A BT40 tool holder needs a part in its small end by which a spindle's gripper pulls it home with up to 15 kN, its fingers rubbing at every tool change, while 20 l/min of coolant passes through and loses under 10 bar. Below the holder's 25 mm end face lie a 17 H7 counterbore, 7 mm deep with a 0.5 mm chamfer, where a 14 x 1.5 mm O-ring must seal, and an M16 x 2 thread with room to 28 mm; above it the gripper needs a 10 mm neck from 13 mm up, a 45° shoulder reaching 15 mm diameter at 28 mm, and an end at 35 mm with a 60° mouth, 6 mm across, for the coolant nose. It is tightened by a 19 mm spanner to 50 N·m, turns at 12,000 rpm, and 4,000 are needed a year.

Flow and pull meet in the neck. A 4 mm bore loses about 6 bar and leaves 64.4 mm² in a neck at its smallest, 9.9 mm, so 15 kN gives 233 N/mm²; a 3 mm bore would lose about 21 bar.

Rubbing fingers need a hard shoulder and the thread needs toughness, so I turn it from 20MnCr5 bar and case-harden only knob, neck and flats. Knob, neck, pilot and seat are ground last. The shoulder's root has a 1 mm radius and the neck's foot 4 mm, to spread the stress.

The 17 mm pilot centres the part and carries the O-ring on a 14.6 mm floor, 2 mm wide, which squeezes it about 18%. A 13 mm relief lets the threading tool run out and leaves 12 mm of full thread.

The collar's rim is 23 mm across. Two opposite flats at 18.8 mm take the spanner and keep the balance; they stop 1.6 mm above the seat, which stays a full ring. A 30° cone leads the knob between the fingers.

CAD program (CadQuery, mm):

```python
"""Stud, standing on its threaded end at z = 0; the holder's end face is at z = 25. Case-hardened and blackened; knob, neck, pilot and seat are then ground bright."""

from math import radians, tan
import cadquery as cq

LENGTH, SEAT_Z = 60, 25
BREAK = 0.2
THREAD_D, PITCH, THREAD_ANGLE = 16, 2, 60  # ISO 965 M16 x 2 - 6g, right hand; the crests, topped to 15.85, are drawn nominal
ROOT_D, ROOT_FLAT = 13.4, 0.33  # pitch diameter 14.56
TIP_D, TIP_Z, TIP_R = 12.7, 2.2, 0.5
RELIEF_D, RELIEF_Z, RELIEF_R, RELIEF_ANGLE = 13, 18.5, 1, 30
PILOT_D, PILOT_Z = 17, 20  # MAS 403 pilot, h7
UNDERCUT_D, UNDERCUT_R, UNDERCUT_DEPTH = 16.7, 0.5, 0.05  # into pilot and seat, to free the grinding wheel's corner
RING_Z = 22.3
GROOVE_D, GROOVE_W, GROOVE_R = 14.6, 2, 0.4
RIM_D, RIM_Z, RIM_R = 23, 26.2, 0.5  # MAS 403 collar
COLLAR_D, COLLAR_Z, COLLAR_EDGE, COLLAR_SLOPE = 22.5, 30.8, 0.5, 15
FLATS, FLAT_Z, FLAT_R = 18.8, 26.6, 0.5  # with play in an ISO 691 spanner of 19
ARCH_R = 36  # the chamfer on each flat follows the collar's slope
FOOT_D, FOOT_Z, FOOT_R = 10.3, 35.9, 4  # the neck's unground foot
NECK_D, NECK_Z, NECK_R = 10, 36.2, 1
KNOB_D, KNOB_Z, TOP_R, LEAD_ANGLE = 15, 56.2, 0.8, 30
PULL_Z, PULL_ANGLE = SEAT_Z + 28, 45
BORE_D = 4
MOUTH_D, MOUTH_ANGLE = 6, 60
THREAD_FROM = TIP_Z + (THREAD_D - TIP_D) / 2
THREAD_TO = RELIEF_Z - (THREAD_D - RELIEF_D) / 2 / tan(radians(RELIEF_ANGLE))
UNDERCUT_Z = SEAT_Z + UNDERCUT_DEPTH - UNDERCUT_R
COLLAR_TOP = COLLAR_Z + ((COLLAR_D - FOOT_D) / 2 - COLLAR_EDGE) * tan(radians(COLLAR_SLOPE))
NECK_TOP = PULL_Z - (KNOB_D - NECK_D) / 2 / tan(radians(PULL_ANGLE))
TOP_D = KNOB_D - 2 * (LENGTH - KNOB_Z) * tan(radians(LEAD_ANGLE))
TIP = [(TIP_D, 0, TIP_R), (TIP_D, TIP_Z, TIP_R), (THREAD_D, THREAD_FROM, 0)]
RELIEF = [(THREAD_D, THREAD_TO, 0), (RELIEF_D, RELIEF_Z, RELIEF_R), (RELIEF_D, PILOT_Z, RELIEF_R)]
PILOT = [(PILOT_D - 2 * BREAK, PILOT_Z, 0), (PILOT_D, PILOT_Z + BREAK, 0), (PILOT_D, SEAT_Z, 0), (RIM_D, SEAT_Z, BREAK)]
COLLAR = [(RIM_D, RIM_Z, RIM_R), (COLLAR_D, FLAT_Z, 0), (COLLAR_D, COLLAR_Z - COLLAR_EDGE, 0), (COLLAR_D - 2 * COLLAR_EDGE, COLLAR_Z, 0)]
FOOT = [(FOOT_D, COLLAR_TOP, FOOT_R)]
NECK = [(FOOT_D, FOOT_Z, 0), (NECK_D, NECK_Z, NECK_R / 2), (NECK_D, NECK_TOP, NECK_R)]
KNOB = [(KNOB_D, PULL_Z, 0), (KNOB_D, KNOB_Z, 0), (TOP_D, LENGTH, TOP_R)]

corners = TIP + RELIEF + PILOT + COLLAR + FOOT + NECK + KNOB

# Turned body
profile = cq.Sketch().polygon([(0, 0), *[(d / 2, z) for d, z, _ in corners], (0, LENGTH), (0, 0)])
for d, z, r in corners:
    if r:
        profile = profile.vertices(cq.NearestToPointSelector((d / 2, z, 0))).fillet(r).reset()
stud = cq.Workplane("XZ").placeSketch(profile).revolve(360, (0, 0, 0), (0, 1, 0))

# Thread: one turn of the groove, repeated from the relief down to the tip
depth = (THREAD_D + BREAK - ROOT_D) / 2
width = ROOT_FLAT + 2 * depth * tan(radians(THREAD_ANGLE / 2))
turn = (
    cq.Workplane("XZ")
    .polyline([
        (ROOT_D / 2, -ROOT_FLAT / 2),
        (ROOT_D / 2 + depth, -width / 2),
        (ROOT_D / 2 + depth, width / 2),
        (ROOT_D / 2, ROOT_FLAT / 2),
    ])
    .close()
    .sweep(cq.Workplane(obj=cq.Wire.makeHelix(PITCH, PITCH, ROOT_D / 2)), isFrenet=True)
    .val()
)
turns = [
    turn.moved(cq.Location((0, 0, RELIEF_Z - PITCH * (k + 1)), (0, 0, 1), 90))
    for k in range(int(RELIEF_Z / PITCH))
]
stud = cq.Workplane(obj=stud.val().cut(*turns).clean())

# O-ring groove
groove = (
    cq.Sketch()
    .push([(PILOT_D / 2, RING_Z)])
    .rect(PILOT_D - GROOVE_D, GROOVE_W)
    .reset()
    .vertices()
    .fillet(GROOVE_R)
    .reset()
)
stud = stud.cut(cq.Workplane("XZ").placeSketch(groove).revolve(360, (0, 0, 0), (0, 1, 0)))
stud = (
    stud.edges("%CIRCLE")
    .filter(lambda e: abs(e.radius() - PILOT_D / 2) < 0.01 and abs(e.Center().z - RING_Z) < GROOVE_W / 2 + BREAK)
    .chamfer(BREAK)
)

# Grinding undercut between pilot and seat
stud = stud.cut(
    cq.Workplane("XZ")
    .moveTo(UNDERCUT_D / 2 + UNDERCUT_R, UNDERCUT_Z)
    .circle(UNDERCUT_R)
    .revolve(360, (0, 0, 0), (0, 1, 0))
)

# Spanner flats, which stop above the rim
flats = (
    cq.Sketch()
    .push([(x, (FLAT_Z + FOOT_Z) / 2) for x in (-RIM_D / 2, RIM_D / 2)])
    .rect(RIM_D - FLATS, FOOT_Z - FLAT_Z)
    .reset()
    .vertices()
    .fillet(FLAT_R)
    .reset()
)
stud = stud.cut(cq.Workplane("XZ").placeSketch(flats).extrude(RIM_D / 2, both=True))

# Chamfer along the top of each flat
shift = COLLAR_EDGE / 2**0.5
arch = (
    cq.Sketch()
    .push([(FLATS / 2 + shift, COLLAR_Z + shift)])
    .rect(6 * COLLAR_EDGE, 2 * COLLAR_EDGE, angle=-45)
    .reset()
    .push([(-FLATS / 2 - shift, COLLAR_Z + shift)])
    .rect(6 * COLLAR_EDGE, 2 * COLLAR_EDGE, angle=45)
    .reset()
)
stud = stud.cut(
    cq.Workplane("XZ")
    .placeSketch(arch)
    .revolve(360, (0, COLLAR_Z - ARCH_R, 0), (1, COLLAR_Z - ARCH_R, 0))
)

# Coolant bore, countersunk at both ends
stud = stud.faces(">Z").workplane(origin=(0, 0, LENGTH)).cskHole(BORE_D, MOUTH_D, MOUTH_ANGLE)
stud = stud.faces("<Z").workplane(origin=(0, 0, 0)).cskHole(BORE_D, MOUTH_D, MOUTH_ANGLE)

result = stud
```
